- Five push keys for drivers at an outdoor charging station. The part also seals the key openings against rain.
- Datum: face of the key board under the middle key; X sideways, Z toward the driver.
- Switches on the board at X 0, ±25 and ±50; their tops lie at most 1.6 mm above it.
- Front panel: bowed to a 340 mm radius, with its outside at Z 13 in the middle. Key holes are 10.4 mm across.
- Behind each hole, a collar 13 mm inside and 16.6 mm outside ends at Z 1.7.
- Four panel bosses, about 6 mm across, reach the board at X ±12.5 and ±37.5.
- The board ends 10 mm above the row of keys.
- Mains parts share the room behind. -30 to 50 °C, sun.
- Yearly need: 4,000.

Keys and seal are one piece of silicone, which insulates and stays soft at -30 °C. Five loose keys would need five seals.

The mat is 118 × 18 mm, just larger than the row of collars. It is 2.1 mm thick, and the collars leave 1.7 mm, so a ring round each key is squeezed by 0.4 mm, or 19%. The four bosses pass through 6.4 mm holes between the keys; the board is screwed there, close to the rings, and can't bow away from them.

Each key hangs on a web 0.5 mm thick and about 1.5 mm wide, over a 13 mm pocket. Only the web bends, so the seal stays still when a key is pressed. A 3.6 mm stem inside the hollow key meets the switch. It is moulded to end at Z 2.3, because the squeezed mat lowers web and key by about 0.35 mm: in place it ends at Z 1.95, about 0.35 mm over a switch 1.6 mm high. A stem that ended at Z 1.9 would clear the switch only while the mat is free; squeezed, it would come down to Z 1.55 and rest on the switch.

The keys are 9.8 mm across at the top, which leaves about 0.3 mm all round. Their tops follow the bowed panel and stand 0.6 mm proud as moulded, about 0.25 mm once the mat is squeezed, so the outer keys are shorter than the middle one.

The model, in build123d:

```python
"""Keypad. Five keys of insulating silicone, each on a thin web in one sealing mat; its stem presses a switch on the key board."""

from math import radians, sqrt, tan
from build123d import *

DRAFT = 1
RIB_DRAFT = 0.6
LOW = (Align.CENTER, Align.CENTER, Align.MIN)
BOSS = {2.9: 6.4, 3.5: 7.5, 4.2: 8.4}
FRONT_Y = -63
FRONT_R = 340
PART_Y = -20
APEX = PART_Y - FRONT_Y
KEY_Y = 125
KEY_PITCH = 25
KEY_D = 10
KEYPAD = (118, 18)
KEYPAD_T = 2.1
KEY_COLLAR = (13, 16.6)
KEY_WEB, KEY_STEM, KEY_STEM_Z, KEY_HOLLOW = 0.5, 3.6, 2.3, 6.6  # the squeezed mat lowers the stem by 0.35, to 0.35 over its soldered switch
KEYS = [(k * KEY_PITCH, KEY_Y) for k in range(-2, 3)]
KEY_BOARD_Z = 30
KEY_SCREWS = [(x + KEY_PITCH / 2, 0) for x, y in KEYS[:-1]]  # between the keys, so that the board keeps the mat squeezed


def lean(length, angle=DRAFT):
    return length * tan(radians(angle))


def face_z(x):
    """Height of the front panel's curved face over the housing's rim, which lies 30 behind the key board's face."""
    return APEX - FRONT_R + sqrt(FRONT_R ** 2 - x ** 2)


def shifted(places, dx, dy):
    return [(x + dx, y + dy) for x, y in places]


def rounds(places, z0, z1, d, mode=Mode.ADD):
    with Locations(*[(p if isinstance(p, Location) else Pos(*p)) * Pos(0, 0, (z0 + z1) / 2) for p in places]):
        Cylinder(d / 2, abs(z1 - z0), mode=mode)


def holes(places, z0, z1, d):
    rounds(places, z0, z1, d, Mode.SUBTRACT)


def bosses(places, root, tip, d, mode=Mode.ADD, draft=RIB_DRAFT):
    """Drafted bosses or cored holes, d across at the tip."""
    radii = (d / 2 + lean(abs(tip - root), draft), d / 2)[::1 if tip > root else -1]
    with Locations(*[(p if isinstance(p, Location) else Pos(*p)) * Pos(0, 0, min(root, tip)) for p in places]):
        Cone(*radii, abs(tip - root), align=LOW, mode=mode)


def outline(points, r=0):
    area = sum(a[0] * b[1] - a[1] * b[0] for a, b in zip(points, [*points[1:], points[0]]))
    with BuildSketch() as sketch:
        Polygon(*(points if area > 0 else points[::-1]), align=None)
        if r:
            fillet(sketch.vertices(), r)
    return sketch.sketch


def bowed(profile):
    """What lies behind the curved face; profile is (depth under the face, Y) from the bottom up."""
    with BuildPart() as solid:
        points = [(0, profile[0][1]), *[(FRONT_R - depth, y) for depth, y in profile], (0, profile[-1][1])]
        revolve(Pos(0, 0, APEX - FRONT_R) * outline(points), Axis((0, 0, APEX - FRONT_R), (0, -1, 0)), 180)
    return solid.part


def behind(depth):
    return bowed([(depth, -300), (depth, 400)])


places, web = shifted(KEYS, 0, -KEY_Y), KEYPAD_T - KEY_WEB
with BuildPart() as keypad:
    with BuildSketch():
        SlotOverall(*KEYPAD)
    extrude(amount=KEYPAD_T)
    bosses(places, KEYPAD_T, APEX - KEY_BOARD_Z + 1, KEY_D - 0.2)
    with Locations((0, 0, -KEY_BOARD_Z)):
        add(behind(-0.6), mode=Mode.INTERSECT)
    holes(places, 0, web, KEY_COLLAR[0])
    holes(KEY_SCREWS, 0, KEYPAD_T, BOSS[2.9])
    for x, y in places:
        roof = face_z(x) - KEY_BOARD_Z - 2.5
        bosses([(x, y)], web, roof, KEY_HOLLOW, Mode.SUBTRACT)
        bosses([(x, y)], roof, KEY_STEM_Z, KEY_STEM)

result = keypad.part
```
